Every joint of a robotic hand is driven by a small worm, and one worm must suit both wheel sizes in use. 400 are needed a year.

- Wheels: module 0.4, 20° pressure angle, 20 teeth at 6.3 mm centres and 30 teeth at 8.3 mm; bronze.
- An outside load on the joint must not turn the worm.
- Shaft: 2.47 mm in diameter, with a flat 1.0 mm from its centre along the worm. It gives up to 0.20 N m at up to 810 rpm.
- Thrust: up to 280 N either way, against bronze necks of 4 mm diameter that stand 5.02 mm apart.
- The worm is put in along its axis and runs in a 6 mm bore.
- Greased, indoors, frequent reversals.

To hold a load by itself the worm gets a single start and 5° of lead, so its lead is one tooth pitch, 1.26 mm. The outside diameter of 5.4 mm leaves 0.3 mm all round in the bore. The 3.6 mm root keeps 0.55 mm of steel over the shaft's bore.

It is turned and threaded on the bar, and the bore is broached with its flat, which carries the torque without a cross pin. I choose 420 stainless because it hardens, here to 55 HRC. The flanks are polished afterwards, since a rough hard worm would cut the bronze.

The worm is 5 mm long, for 0.02 mm of end play. Chamfers of 0.8 mm take the sharp thread ends off and leave end faces 3.8 mm across, just inside the necks. These faces are ground; 280 N on 6.4 mm² gives about 44 MPa.

CAD program (build123d, mm):

```python
"""Worm."""

import math
from build123d import *

PRESSURE_ANGLE = 20
WORM_D, WORM_ROOT, WORM_LENGTH, WORM_CHAMFER, WORM_LEAD, WORM_GAP = 5.4, 3.6, 5, 0.8, 1.26, 0.28  # gap: the groove's width at its root
SHAFT_D = 2.5
SHAFT_FLAT = 1
SHAFT_PLAY = 0.03
SIDE = Plane.XZ


def outline(*corners):
    """A polygon; a third number rounds its corner."""
    with BuildSketch() as sketch:
        Polygon(*[c[:2] for c in corners], align=None)
        for x, y, radius in (c for c in corners if len(c) == 3):
            fillet(sketch.vertices().sort_by_distance((x, y, 0))[0], radius)
    face = sketch.face()
    return face if face.normal_at().Z > 0 else -face


def panel(x0, x1, y0, y1, radius=None):
    return outline(*[(x, y, radius) if radius else (x, y) for x, y in ((x0, y0), (x1, y0), (x1, y1), (x0, y1))])


def keyed(d, flat):
    """A round section with one flat, toward +x."""
    with BuildSketch() as sketch:
        Circle(d / 2)
        add(panel(flat, d, -d, d), mode=Mode.SUBTRACT)
    return sketch.sketch


def pad(sketch, plane, start, end, mode=Mode.ADD):
    """Extrudes a sketch between two offsets of a plane."""
    return extrude(plane.offset(start) * sketch, amount=end - start, dir=plane.z_dir, mode=mode)


def pocket(sketch, plane, start, end):
    pad(sketch, plane, start, end, Mode.SUBTRACT)


flank = (WORM_D - WORM_ROOT + 0.2) / 2 * math.tan(math.radians(PRESSURE_ANGLE))
root, crest, gap = WORM_ROOT / 2, WORM_D / 2 + 0.1, WORM_GAP / 2
with BuildPart() as groove:
    with BuildLine() as path:
        Helix(WORM_LEAD, WORM_LEAD, root)
    sweep(SIDE * outline((root, -gap), (crest, -gap - flank), (crest, gap + flank), (root, gap)), path.wire(), is_frenet=True)
with BuildPart() as worm:
    Cylinder(WORM_D / 2, WORM_LENGTH, rotation=(0, 0, 90))
    chamfer(worm.edges().filter_by(GeomType.CIRCLE), WORM_CHAMFER)
    for turn in range(-3, 3):
        add(Pos(0, 0, turn * WORM_LEAD) * groove.part, mode=Mode.SUBTRACT)
    pocket(keyed(SHAFT_D, SHAFT_FLAT + SHAFT_PLAY / 2), Plane.XY, -WORM_LENGTH, WORM_LENGTH)

result = worm.part
```
